Three of these cross-members go into each cabinet, so 900 a year. They carry a formed ABS lid of under 2 kg from one side panel to the other.

Datum: the left panel's inner face is x = 0, the lid's flat underside is z = 0, and y runs to the rear from the member's front face.

- The right panel's inner face is at x = 570, with a 4.5 mm hole at y = 13, z = -28, reached from outside only.
- The left panel has a plain M4 stud at y = 13, z = -28, which stands 8 mm inward. Nothing can be tightened there.
- The lid is lowered with the members already on it, 12 mm forward of its place, and then slides to the rear.
- The lid's rim hangs down to z = -7 above both side panels, with its inner faces at x = 1 and x = 566.

Between 15 and 30 °C the ABS grows about 0.6 mm more than steel over 540 mm. The lid must be free to do so without buckling, and no fixing may show on its top.

One end can be screwed and the other can only be hooked, and the piece follows from that. It is 2 mm steel sheet, laser cut, bent and zinc plated.

The left tab has a 4.5 mm slot, open to the rear, which slides on to the stud as the lid moves back. The right tab holds a pressed-in M4 nut for the screw from outside. The tab faces are 569.7 mm apart, so 0.3 mm of play remains on the left.

The top flange has an 18 mm flat and is 546 mm long. It stands 0.6 mm under the lid, which leaves room for a 12 mm wide foam tape. The tape shears by about 0.3 mm at each end as the ABS grows, and nothing shows on top.

The fixings lie 28 mm down, so the web reaches to z = -38 and gives the tabs 10 mm below the screw line.

CAD program (CadQuery, mm):

```python
"""Lid rail. Carries the lid from side panel to side panel, bonded under it with foam tape.

Drawn where it stands in the cabinet: x = 0 is the left panel's outer face, 2 mm left of the brief's datum, and the lid's
underside is at z = 587. y is as in the brief.
"""

import math
import cadquery as cq

UP = (0, 0, 1)
RIGHT = (1, 0, 0)
LEFT = (-1, 0, 0)
REAR = (0, 1, 0)
CLEAR = {2: 2.4, 2.5: 2.9, 3: 3.4, 4: 4.5, 5: 5.5, 6: 6.6}  # ISO 273, medium
CLINCH = {3: (4.2, 6.3, 1.5), 4: (5.4, 7.9, 2), 5: (6.4, 8.7, 2)}  # self-clinching nuts: seat, body, height

WIDTH = 574
HEIGHT = 590
SHEET, BEND_R, LEG = 2, 2, 18  # frame and panels; LEG is the flat of a flange
KNEE = SHEET + BEND_R
WALL = 3
STITCH = 13  # screws stand so far from a flange's outer face
LID_BRACKET = (40, 45, 38, 14)
LID_BRACKET_DROP = 28
LID_RAIL_TAB = 23
LID_RAIL_PLAY = 0.3
LID_TAPE = (540, 12, 0.6)  # an elastic bond, on which the lid grows along its steel rails
LID_FIX_Z = HEIGHT - WALL - LID_BRACKET_DROP


def flange(start, end, outward, inward, length, t=SHEET, r=BEND_R):
    """A bend and its flat, on the sheet's edge from start to end. The edge lies on the face inside the bend;
    outward leaves the sheet, inward is the side that it bends to, and length is the flat beyond the bend."""
    out, side, edge = cq.Vector(outward), cq.Vector(inward), cq.Vector(end) - cq.Vector(start)
    h = math.sqrt(0.5)
    return (
        cq.Workplane(cq.Plane(origin=start, xDir=out, normal=out.cross(side)))
        .moveTo(0, 0)
        .threePointArc((r * h, r - r * h), (r, r))
        .lineTo(r, r + length)
        .lineTo(r + t, r + length)
        .lineTo(r + t, r)
        .threePointArc(((r + t) * h, r - (r + t) * h), (0, -t))
        .close()
        .extrude(edge.Length)
    )


left, right, low, top = SHEET + LID_RAIL_PLAY + KNEE, WIDTH - SHEET - KNEE, HEIGHT - WALL - LID_BRACKET[2], HEIGHT - WALL - LID_TAPE[2] - KNEE
rim = [(right, low), (right, low + LID_RAIL_TAB), (right - 8, top), (left + 8, top), (left, low + LID_RAIL_TAB), (left, low)]

rail = cq.Workplane("XZ").polyline(rim).close().extrude(-SHEET)
for k, way in ((0, RIGHT), (2, UP), (4, LEFT)):
    rail = rail.union(flange((rim[k][0], SHEET, rim[k][1]), (rim[k + 1][0], SHEET, rim[k + 1][1]), way, REAR, LEG))

# open slot for the screw in the left flange
slot_start = STITCH - CLEAR[4] / 2 - 0.5
slot = (
    cq.Workplane("XY", origin=(0, slot_start, LID_FIX_Z - CLEAR[4] / 2))
    .box(left, 2 * LEG - slot_start, CLEAR[4], centered=False)
    .edges("|X")
    .fillet(2)
)

# seat of the self-clinching nut in the right flange
seat = (
    cq.Workplane("YZ", origin=(WIDTH - 2 * SHEET, STITCH, LID_FIX_Z))
    .circle(CLINCH[4][0] / 2)
    .extrude(SHEET)
)

result = rail.cut(slot).cut(seat)
```
